A robot arm's drive motor stands half out of a window in the side of its cast base. This part closes the window.

Heights are from the floor, widths from the window's centre line, depths outward from the seat.
- Seat: a flat upright face in a milled pocket 113 mm wide, from 15 to 184 high, with 8 mm corners. The window is 88 wide, from 32 to 150 high.
- Threads in the seat: M4, 50 to each side at heights 168 and 86, and one in the middle at 22.
- A sponge gasket, 1.5 thick, must end up 1 thick.
- Behind it: motor and plate, 76 wide with 10 mm corners, at heights 45 to 150. At the end of their adjustment they reach 41.5 out.
- A drum turns above height 192.
- IP67, coolant, chips and knocks from hire use.
- 1,500 a year.

The cover is a deep tray that must seal evenly and take knocks. I cast it in A356 in a gravity die: 1,500 a year pays for a simple die, but hardly for a pressure die. The wall is 3.5 mm, with 1.5° of draft on the sides.

The front is bowed, 56 mm out at the middle and lower at the sides. That follows the motor: about 11 mm stays free in the middle and 5 at the plate's corners with the motor fully out.

The rim is too narrow for a gasket step beside the screws. Each screw gets a land instead, 7 across and 1 high, which reaches through the sponge to the casting. Metal then sets the squeeze, however hard the screw is tightened. The heads sit in channels 8 wide, open to the cover's edge, so a key goes straight in and the die needs no slides. Only the joint face and the five holes are machined.

The model, in CadQuery:

```python
"""Motor cover, where it sits on the base: z is the height from the floor, and y runs outward from the drum's axis, so the seat lies at y = 81."""

import math
import cadquery as cq


def polar(r, angle, about=(0, 0)):
    return about[0] + r * math.cos(math.radians(angle)), about[1] + r * math.sin(math.radians(angle))


def both(*spots):
    """The spots and their mirror images across the second axis."""
    return [(way * u, v) for u, v in spots for way in ((-1, 1) if u else (1,))]


DRAFT = 1.5
STOCK = 1.5
GASKET_GAP = 1
LAND = 7  # round each screw of a cover whose rim is too narrow for a step: it reaches through the gasket and lies on the casting
CLEAR = {2.5: 2.9, 3: 3.4, 4: 4.5, 5: 5.5, 8: 9}
HEAD_ROOM = 8
BASE_H = 192
SIDE_Y, SIDE_W, SIDE_Z, SIDE_EDGE, SIDE_CROWN, SIDE_LUG = 81, 112, (16, 183), 115, 137, 7
SIDE_SCREWS = both((50, 168), (50, 86), (0, 22))
SIDE_H, SIDE_MID = SIDE_Z[1] - SIDE_Z[0], sum(SIDE_Z) / 2


def flank(y, z=0):
    """The plane y out, facing outward, with z up in it."""
    return cq.Plane(origin=(0, y, z), xDir=(-1, 0, 0), normal=(0, 1, 0))


def screw_groove(plane, spot, centre, width, length):
    """A channel that runs along the plane's normal from a screw's seat, open toward the nearer edge of its cover."""
    angle = (0 if spot[0] > 0 else 180) if spot[0] else (90 if spot[1] > centre else 270)
    return (
        cq.Workplane(plane)
        .pushPoints([polar(10, angle, spot)])
        .slot2D(20 + width, width, angle)
        .extrude(length, taper=-1)
    )


def motor_cover_form(wall):
    """The cover's outside, or with a wall its inside."""
    start = SIDE_Y + GASKET_GAP - STOCK - bool(wall)
    outline = cq.Sketch().rect(SIDE_W - 2 * wall, SIDE_H - 2 * wall).vertices().fillet(9 - wall)
    edge = SIDE_EDGE - 1.4 * wall
    bow = (
        cq.Workplane("XY")
        .moveTo(-SIDE_W / 2 - 1, edge)
        .threePointArc((0, SIDE_CROWN - wall), (SIDE_W / 2 + 1, edge))
        .lineTo(SIDE_W / 2 + 1, 0)
        .lineTo(-SIDE_W / 2 - 1, 0)
        .close()
        .extrude(BASE_H)
    )
    form = (
        cq.Workplane(flank(start, SIDE_MID))
        .placeSketch(outline)
        .extrude(70, taper=DRAFT)
        .intersect(bow)
        .faces(">Y")
        .edges()
        .fillet(5.5 - wall)
    )
    seat = flank(start - 1 if wall else SIDE_Y + GASKET_GAP + SIDE_LUG + 1)
    for spot in SIDE_SCREWS:
        form = form.cut(screw_groove(seat, spot, BASE_H / 2, HEAD_ROOM + 2 * wall, 70))
    return form


joint = cq.Workplane(flank(SIDE_Y))

facing = joint.moveTo(0, SIDE_MID).rect(SIDE_W + 4, SIDE_H + 4).extrude(-STOCK - 1)

# the joint face is milled down so that a land as high as the squeezed gasket is left at each screw
lands = (
    joint.moveTo(0, SIDE_MID)
    .rect(SIDE_W + 4, SIDE_H + 4)
    .pushPoints(SIDE_SCREWS)
    .circle(LAND / 2)
    .extrude(GASKET_GAP)
)

holes = joint.pushPoints(SIDE_SCREWS).circle(CLEAR[4] / 2).extrude(GASKET_GAP + SIDE_LUG + 1.5)

cover = motor_cover_form(0).cut(motor_cover_form(3.5)).cut(facing).cut(lands).cut(holes)

result = cover
```
